This part ties the two hips of a 1 kg walking robot together and is the floor of its electronics tray. Datum: its centre; x sideways, y to the rear.

- Below, two servo cradles, with 4.3 mm holes at x ±25 and ±35, y ±24.5. Their bases reach x ±47 and y ±28.5.
- Above and below, brackets share a ring of holes on a 17 mm circle round x ±26, y 0.
- On top lies a regulator, 22 x 45 mm, centred at y +5, held by two lengthwise cable ties 8 mm apart.
- A cable bundle of 8.5 mm is tied upright behind the middle of the rear edge.
- Side plates stand at x ±51.

One hip may stall against the other at 1.47 N m about x. Indoor use, frequent falls. 600 a year.

The brackets bolt on flat, so it needs no bends: 1.5 mm 5052 aluminium, laser cut. It measures 97 x 73 mm. That covers the cradles with 1.5 mm to spare at each side and stays 2.5 mm off the side plates.

The worst load is one hip twisting against the other. Between the cradles the section is narrowest near the middle, where about 51 mm of metal is left beside the holes: 1,470 / (0.32 x 51 x 1.5²) = 40 MPa of shear, against about 110 at yield.

Each hip has four 4.3 mm holes for the cradle and the full ring round an 8 mm bore. Four 2.7 mm holes, at the regulator's ends, take its ties. Two more at y 33 let a tie pass round the cable bundle and close under the plate. The 16 mm hole in the centre is spare.

The model, in CadQuery:

```python
"""Pelvis plate. Origin in the middle of its underside."""

from math import cos, radians
import cadquery as cq

T = 1.5
CORNER_R = 2
RING_R, RING_BORE = 8.5, 8
SMALL_HOLE = 2.7
M3_HOLE = 3.2
M4_HOLE = 4.3
RING_DIAGONAL = RING_R * cos(radians(45))
CROSS = [(RING_R, 0), (0, RING_R), (-RING_R, 0), (0, -RING_R)]
DIAGONALS = [(i * RING_DIAGONAL, j * RING_DIAGONAL) for i in (1, -1) for j in (1, -1)]
EAR_PITCH = (49, 10)
BASE_BOLT_Y = (-0.5, -10.5)
BASE_RING_Y = -1  # from LEG_X to a pair of hole rings in the cradle; its third ring, RING_R further inboard, meets this plate's
BASE_BOLTS = [(i * EAR_PITCH[0] / 2, y) for i in (1, -1) for y in BASE_BOLT_Y]
LEG_X = 35.5
PELVIS_W, PELVIS_D, CABLE_HOLE_D = 97, 73, 16
TRAY_RING_X = LEG_X + BASE_RING_Y - RING_R
REGULATOR_L = 45
REGULATOR_Y = 5
REGULATOR_TIE_X = 4
TIE_T = 0.8
WRAP_D = 6.5
SPIRAL_T = 1
SPIRAL_D = WRAP_D + 2 * SPIRAL_T
ANCHOR_HOLE_X, ANCHOR_HOLE_Y = (SPIRAL_D + TIE_T) / 2, 33

TIE_HOLES = [(i * REGULATOR_TIE_X, REGULATOR_Y + j * (REGULATOR_L + TIE_T) / 2) for i in (1, -1) for j in (1, -1)]
ANCHOR_HOLES = [(i * ANCHOR_HOLE_X, ANCHOR_HOLE_Y) for i in (1, -1)]
RING_CENTRES = [(i * TRAY_RING_X, 0) for i in (1, -1)]
LEG_BOLTS = [(i * (LEG_X + y), x) for i in (1, -1) for x, y in BASE_BOLTS]


def on_rings(points):
    return [(u + a, v + b) for u, v in RING_CENTRES for a, b in points]


def make_pelvis_plate():
    return (
        cq.Workplane("XY")
        .box(PELVIS_W, PELVIS_D, T, centered=(True, True, False))
        .edges("|Z")
        .fillet(CORNER_R)
        .faces(">Z")
        .workplane(origin=(0, 0, T))
        .pushPoints([(0, 0)])
        .hole(CABLE_HOLE_D)
        .pushPoints(TIE_HOLES + ANCHOR_HOLES + on_rings(CROSS))
        .hole(SMALL_HOLE)
        .pushPoints(RING_CENTRES)
        .hole(RING_BORE)
        .pushPoints(on_rings(DIAGONALS))
        .hole(M3_HOLE)
        .pushPoints(LEG_BOLTS)
        .hole(M4_HOLE)
    )


result = make_pelvis_plate()
```
